- A screwdriving unit slides sideways by hand along a fixed arm. This part locks it where it stands.
- Unit: aluminium back plate, 66 mm wide and 10 thick, with two 5.5 mm holes 44 apart. The next unit comes within 4 mm of its edge.
- Arm: steel plate, 10 mm thick, its face 40 mm behind the back plate. A slot 9 mm high runs along the travel, level with the two holes.
- A hand lever with an M8 × 30 stud and a 1.6 mm washer works from behind the arm, through the slot.
- Driving a screw presses the part onto the arm with about 125 N. Locked, it must hold 50 N sideways.
- 120 a year, two per machine.

The part fills the 40 mm between unit and arm, so the lever clamps solid metal and cannot bend the back plate. A block of aluminium 6061-T6, 58 × 40 × 24 mm, does this. It is sawn from 40 × 25 flat bar, milled on one side to 24, drilled and tapped. At 58 mm wide it stays inside the back plate's edges.

The height comes from the slot: (24 − 9) / 2 leaves a 7.5 mm band bearing on the arm above and below it. A hand torque of 3 N m on M8 gives about 3 / (0.2 × 0.008) = 1.9 kN, far more than 50 N sideways needs.

Two M5 threads, 12 mm deep, face the back plate. The M8 thread is 22 mm deep, because the stud reaches 30 − 10 − 1.6 = 18.4 mm into the block and must not bottom before it clamps. The block is anodised.

The model, in CadQuery:

```python
"""Lock pad, drawn in its place on the machine.

x runs along the travel from the back plate's middle. The back plate's rear face is at y = 92,
the arm's face at y = 132, and the middle of the slot at z = 595.
"""

import cadquery as cq

PITCH = {3: 0.5, 4: 0.7, 5: 0.8, 6: 1, 8: 1.25, 10: 1.5}
ARM_Y = (132, 142)
LOCK_Z = 595
BACK_Y = (82, 92)
PAD_SCREWS = 22


def tapped(body, face, points, size, depth):
    """Blind threads, drilled three pitches deeper. size: metric coarse."""
    pitch = PITCH[size]
    for d, deep in ((size, depth), (round(size - pitch, 1), depth + 3 * pitch)):
        body = (
            body.faces(face)
            .workplane(origin=(0, 0, LOCK_Z))
            .pushPoints(points)
            .hole(d, deep)
        )
    return body


def make_lock_pad():
    pad = cq.Workplane("XY", origin=(0, (BACK_Y[1] + ARM_Y[0]) / 2, LOCK_Z)).box(
        58, ARM_Y[0] - BACK_Y[1], 24
    )
    pad = tapped(pad, "<Y", [(-PAD_SCREWS, 0), (PAD_SCREWS, 0)], 5, 12)
    pad = tapped(pad, ">Y", [(0, 0)], 8, 22)
    return pad


result = make_lock_pad()
```
